Floor of a junction box on a moving gantry. Datum: the box's centre line, x = 0 at the side walls' open end.

- Bridge below, its outer edge at x -66: M5 threads at x -52 and -22, y ±105
- Walls inside: x -223, y ±174, nose x 49
- Lid posts (M3 from below): (-218, 0), (-218, ±165), (-8, ±169), (44, ±50)
- Read-head holder, 54 x 68 mm, rises at (10, 0); tubes rise at x 43.5, within y ±37
- M5 nuts for manifolds: (-125, -32.5), (-125, 62.5), (-163, 100), (-163, 156)
- Board spacers: (-185 ±21, -6 ±50)
- Cable passages: 136 x 52 at (-140, -98), 40 x 50 at (-96, 135), 30 x 30 at (-196, 76); edge strip for 4 mm
- Cable clamps above: M4 at (-8, ±154), (30, ±66)
- Hung below on M4: (-218, -150), (-118, -150), (-185, 24), (-151, 24)
- Earth point; 20 m/s²; 40 a year

Everything in the box hangs on this plate, and it reaches 157 mm past the bridge. It is one flat sheet of 4 mm aluminium. The edge strip is made for that thickness, it holds M4 threads over nearly six turns, and it takes M3 countersinks 1.7 mm deep. The walls, screwed to the posts, stiffen the overhang.

The outline fills the walls, 272 x 348 mm, and narrows toward the nose. A notch from x -19 to 36, 112 mm wide, clears the read-head holder, so the head can be lifted out. Its mouth, 86 mm wide, lets the tubes rise, and leaves a land on each side for the two nose posts.

The cable passages have 8 mm corners for the edge strip. Post screws are countersunk below, where cables run close. A laser cuts outline and holes in one go; countersinks and threads follow in a jig. The sheet stays bare, without anodising: the posts, and the panel of 200 V motor plugs hung at (-185, 24) and (-151, 24), are earthed through its metal. No folds are needed.

The part in CadQuery (millimetres):

```python
"""Box floor."""

import cadquery as cq

CLEAR = {3: 3.4, 4: 4.5, 5: 5.5, 6: 6.6, 8: 9, 10: 11}
FLAT_HEAD = {3: (6.72, 2), 4: (8.96, 2.5), 5: (11.2, 3)}  # diameter, key
CLINCH = {4: (5.4, 7.9), 5: (6.4, 8.7)}  # shank, body
SHEET = 2
CLAMP_LEG = 8
BOX_SPAN = 88
Y_SPAN = 92
BOX_L = 225
BOX_HALF = 176
NOSE_X = 51
NOSE_HALF = 57
FLOOR_T = 4
POSTS = [(-BOX_L + 7, y, 180) for y in (-165, 0, 165)] + [(-8, s * (BOX_HALF - 7), s * 90) for s in (-1, 1)] + [(NOSE_X - 7, y, 0) for y in (-50, 50)]  # x, y, side of the wall
FLOOR_SCREWS = [(x, y) for x in (-52, -22) for y in (-105, 105)]
FLOOR_WINDOWS, WINDOW_R, BOX_EARTH = {"Large": (-140, -98, 136, 52), "Small": (-96, 135, 40, 50), "Board": (-196, 76, 30, 30)}, 8, (-85, -152)  # centre and size
EXIT_X = 11
EXIT_Y = 110
EXIT_ANGLE = 23
SHELF_X = -168
Y_CLAMP_Y = -150
PLUG_PANEL_Y = 10
PLUG_SCREWS = [(-17, 14), (17, 14)]
PORT_PITCH = 13
AIR_PORTS = 7
WATER_OUTS = 4
AIR_AT, WATER_AT = (-130, 15), (-168, 128)
BOARD_AT = (-185, -6)
BOARD_SCREWS = [(x, y) for x in (-21, 21) for y in (-50, 50)]


def shifted(points, dx=0, dy=0):
    return [(x + dx, y + dy) for x, y in points]


def rounded_block(x, y, length, width, radius):
    return cq.Workplane("XY").center(x, y).rect(length, width).extrude(FLOOR_T).edges("|Z").fillet(radius)


def manifold_length(ports):
    return (ports - 1) * PORT_PITCH + 33


def manifold_screws(ports):
    return [(5, s * (manifold_length(ports) / 2 - 8)) for s in (-1, 1)]


def clamp_screws(span):
    return [(0, s * (span + CLAMP_LEG) / 2) for s in (-1, 1)]


MANIFOLD_NUTS = shifted(manifold_screws(AIR_PORTS), *AIR_AT) + shifted(manifold_screws(WATER_OUTS), *WATER_AT)

back, half, nose = -BOX_L + SHEET, BOX_HALF - SHEET, NOSE_X - SHEET
floor = (
    cq.Workplane("XY")
    .polyline([(back, half), (-1, half), (nose, NOSE_HALF), (nose, -NOSE_HALF), (-1, -half), (back, -half)])
    .close()
    .extrude(FLOOR_T)
    .edges("|Z and <X")
    .fillet(4)
)

# opening from x -19 to 36, with a narrower mouth through the nose
floor = floor.cut(rounded_block(8.5, 0, 55, 112, 3))
floor = floor.cut(cq.Workplane("XY").center(30, 0).rect(60, 86).extrude(FLOOR_T).intersect(
    cq.Workplane("XY").box(nose, 86, FLOOR_T, centered=(False, True, False))
))

for x, y, length, width in FLOOR_WINDOWS.values():
    floor = floor.cut(rounded_block(x, y, length, width, WINDOW_R))

floor = (
    floor.faces(">Z")
    .workplane(origin=(0, 0, 0))
    .pushPoints(FLOOR_SCREWS)
    .hole(CLEAR[5])
    .pushPoints([(SHELF_X + y, Y_CLAMP_Y) for _, y in clamp_screws(Y_SPAN)] + shifted(PLUG_SCREWS, SHELF_X, PLUG_PANEL_Y))
    .hole(CLEAR[4])
    .pushPoints(MANIFOLD_NUTS)
    .hole(CLINCH[5][0])
    .pushPoints([BOX_EARTH])
    .hole(CLINCH[4][0])
    .pushPoints(shifted(BOARD_SCREWS, *BOARD_AT))
    .hole(4.2)
)

# countersunk from below, where the workplane's y is reversed
floor = (
    floor.faces("<Z")
    .workplane(origin=(0, 0, 0))
    .pushPoints([(x, -y) for x, y, _ in POSTS])
    .cskHole(CLEAR[3], FLAT_HEAD[3][0], 90)
)

for s in (-1, 1):
    way_out = (
        cq.Workplane("XY", origin=(EXIT_X, s * EXIT_Y, 0))
        .transformed(rotate=(0, 0, s * EXIT_ANGLE))
        .pushPoints(clamp_screws(BOX_SPAN))
        .circle(4 / 2)
        .extrude(FLOOR_T)
    )
    floor = floor.cut(way_out)

result = floor
```
